- Heights are from the plane of the ball centres; angles from the filling plug.
- The ring carries the upper frame on a slewing bearing's balls: 90 of 40 mm on a 1,240 mm circle, touching at 45 degrees. Worst ball: 62 kN, squeezed 0.21 mm.
- Upper frame at -49 mm: M20 bolts every 6 degrees on 1,154 mm; the place at 0 degrees is free for the plug's pin.
- Outer ring: bore 1,243 mm. Undercarriage plane at +49 mm.
- Balls, and spacers 43.1 mm over their corners, enter after the rings are nested. A 44.99 mm plug then shuts the way, held by a 1:50 taper pin, 12 x 75.
- Seal foot at -38 mm: groove 4 mm wide, 7 mm deep.
- From the centre: eight M10x1 grease elbows, and a type plate on two 3 mm grooved pins.
- Three M12 eye bolts at -49 mm.
- Hose opening: 850 mm. Yearly need: 300.

This ring is turned from a rolled blank of 42CrMo4, which takes a hard track 5.5 mm deep over a tough core. Outside it is 1,237 mm, 3 mm clear of the outer ring. The 1,105 mm bore leaves 13.5 mm of wall inside the bolt holes and ample room for hoses. At 82 mm high, it ends 16 mm short of the undercarriage plane.

Balls and spacers enter by a radial hole of 45 mm. The taper seat for the plug's pin takes the free bolt place, so there are 59 bolt holes. Seat and track are finished with the plug in place.

Hardening stops short of the hole, which leaves 60 mm soft. Two overlapping reliefs, 0.3 to 0.46 mm deep, let the balls cross it unloaded.

Each grease port runs as a 5 mm drilling between two bolt holes to a channel at the bottom of the track, which no ball touches.

The part in build123d (millimetres):

```python
"""Inner ring."""

from math import degrees
from build123d import *

RING_H = 82
OFFSET = 16
BORE_R = 552.5
TRACK_R = 620
RING_GAP = 3
EDGE = 1
HIGH = (RING_H + OFFSET) / 2  # from the balls to a ring's mounting face
LOW = RING_H - HIGH  # and to its free face
INNER_R = TRACK_R - RING_GAP / 2
HOLES = 60
HOLE_STEP = 360 / HOLES
HOLE_D, HOLE_SINK = 22, 24
INNER_BOLT_R = 577
LIFT_HOLES, LIFT_START = 3, 111
INNER_LIFT_TAP = dict(d=12, pitch=1.75, length=24, drilled=30, sink=13)  # on top when the ring is fitted
BALL_D = 40  # ISO 3290 G40, all of one gauge, picked to suit the measured raceways
ARC_R = 21
CONTACT_ANGLE = 45
BALL_PLAY = 0.04  # at each contact: 0.23 of axial play, 0.15 to 0.35 as built
ARC_SHIFT = Vector(ARC_R - BALL_D / 2 - BALL_PLAY, 0).rotate(Axis.Z, CONTACT_ANGLE)
CHANNEL_R, CHANNEL_DEPTH = 4, 1.5
TRACK_EDGE = 0.7
PLUG_ANGLE = 171
RELIEF_D, RELIEF_L = 41, 80  # a barrel along the track: 0.46 deep at the contacts, where the worst ball is squeezed 0.21
INNER_CROWN = 0.2
INNER_RELIEFS = (-1.4, 1.4)  # degrees from the plug: two that overlap take in the plug and both edges of its hole
FILL_D = 45
PIN_D = 12
PIN_TAPER = 1 / 50
PIN_SUNK = 3
PIN_GRIP = 0.01  # driven 0.5 past hand-tight
SEAL_Z = LOW + 5
SEAL_GROOVE_W, SEAL_GROOVE_DEPTH, SEAL_GROOVE_R = 4, 7, 0.5
PORTS = [quarter + a for quarter in range(0, 360, 90) for a in (0, 7 * HOLE_STEP)]
PORT_TAP = dict(d=10, pitch=1, length=10, drilled=14)  # depths
DUCT_D = 5
PLATE_ANGLE = PLUG_ANGLE - HOLE_STEP
PLATE_Z = 6
RIVET_SPAN = 50
RIVET_D = 3
RIVET_DRILLED = 7
RIVET_ANGLES = [side * degrees(RIVET_SPAN / 2 / BORE_R) for side in (-1, 1)]
UP = (Align.CENTER, Align.CENTER, Align.MIN)
DOWN = (Align.CENTER, Align.CENTER, Align.MAX)


def in_bore(angle, z=0, radius=BORE_R):
    """A place on the bore: z toward the ring's axis, x anticlockwise along the wall."""
    return Rot(0, 0, angle) * Plane((radius, 0, z), x_dir=(0, 1, 0), z_dir=(-1, 0, 0)).location


def on_track(angle):
    return Rot(0, 0, angle) * Pos(TRACK_R, 0)


def relief_r(crown, along):
    return RELIEF_D / 2 - crown * (2 * along / RELIEF_L) ** 2


def pin_seat_r(z):
    return (PIN_D - PIN_GRIP + (LOW - PIN_SUNK - z) * PIN_TAPER) / 2


FAR_END = Pos(0, 0, -RING_H) * Rot(180, 0, 0)
PLUG_PLACE = in_bore(PLUG_ANGLE)
INNER_RELIEF_PLACES = [on_track(PLUG_ANGLE + a) for a in INNER_RELIEFS]
PIN_PLACE = Rot(0, 0, PLUG_ANGLE) * Pos(INNER_BOLT_R, 0, LOW)
INNER_HOLES = [Rot(0, 0, k * HOLE_STEP) * PIN_PLACE for k in range(1, HOLES)]
INNER_LIFTS = [p * Pos(0, 0, LOW) * FAR_END for p in PolarLocations(INNER_BOLT_R, LIFT_HOLES, LIFT_START + HOLE_STEP / 2)]
PORT_PLACES = [in_bore(a) for a in PORTS]
RIVET_PLACES = [in_bore(PLATE_ANGLE + a, PLATE_Z) for a in RIVET_ANGLES]


def pointed_arch():
    """Section of the room for the balls: four arcs."""
    with BuildSketch() as section:
        with Locations((TRACK_R, 0)):
            Circle(BALL_D)
            for across, up in ((1, 1), (1, -1), (-1, 1), (-1, -1)):
                with Locations((across * ARC_SHIFT.X, up * ARC_SHIFT.Y)):
                    Circle(ARC_R, mode=Mode.INTERSECT)
    return section.sketch


def raceway():
    """The arch with its edges broken, and a grease channel in each ring."""
    with BuildSketch() as section:
        add(pointed_arch())
        with Locations((TRACK_R, 0)):
            SlotOverall(BALL_D + 2 * CHANNEL_DEPTH, 2 * CHANNEL_R)
            with GridLocations(0, BALL_D, 1, 2):
                RegularPolygon(RING_GAP / 2 + TRACK_EDGE, 4)
    return section.sketch


def relief(crown):
    end = RELIEF_L / 2
    with BuildPart() as barrel:
        with BuildSketch(Plane.ZY):
            with BuildLine():
                side = ThreePointArc(*[(relief_r(crown, y), y) for y in (-end, 0, end)])
                Polyline(side @ 0, (0, -end), (0, end), side @ 1)
            make_face()
        revolve(axis=Axis.Y)
    return barrel.part


def pin_seat():
    """One taper through ring and plug."""
    with BuildPart() as seat:
        with Locations((0, 0, LOW)):
            Cone(pin_seat_r(-HIGH), pin_seat_r(LOW), RING_H, align=DOWN)
    return seat.part


def tapped_hole(d, pitch, length, drilled, sink=0):
    with BuildPart() as hole:
        Cylinder(d / 2, length, align=DOWN)
        Cylinder((d - pitch) / 2, drilled, align=DOWN)
        Cylinder(d / 2, EDGE, align=UP)
        if sink:
            Cone(0, sink / 2, sink / 2, align=DOWN)
    return hole.part


with BuildPart() as ring:
    with BuildSketch(Plane.XZ) as section:
        with Locations((BORE_R, -HIGH)):
            Rectangle(INNER_R - BORE_R, RING_H, align=Align.MIN)
        chamfer(section.vertices(), EDGE)
        add(raceway(), mode=Mode.SUBTRACT)
        with Locations((INNER_R, -SEAL_Z)):
            RectangleRounded(2 * SEAL_GROOVE_DEPTH, SEAL_GROOVE_W, SEAL_GROOVE_R, mode=Mode.SUBTRACT)
    revolve(axis=Axis.Z)
    for place in INNER_RELIEF_PLACES:
        add(place * relief(INNER_CROWN), mode=Mode.SUBTRACT)
    with Locations(*INNER_HOLES, *[p * FAR_END for p in INNER_HOLES]):
        CounterSinkHole(HOLE_D / 2, HOLE_SINK / 2, RING_H / 2, 90)
    with Locations(*INNER_LIFTS):
        add(tapped_hole(**INNER_LIFT_TAP), mode=Mode.SUBTRACT)
    with Locations(PLUG_PLACE):
        CounterSinkHole(FILL_D / 2, FILL_D / 2 + EDGE, TRACK_R - BORE_R, 90)
    with Locations(PIN_PLACE * Pos(0, 0, -LOW)):
        add(pin_seat(), mode=Mode.SUBTRACT)
    with Locations(*PORT_PLACES):
        add(tapped_hole(**PORT_TAP), mode=Mode.SUBTRACT)
        Hole(DUCT_D / 2, TRACK_R - BORE_R)
    with Locations(*RIVET_PLACES):
        Hole(RIVET_D / 2, RIVET_DRILLED)

result = ring.part
```
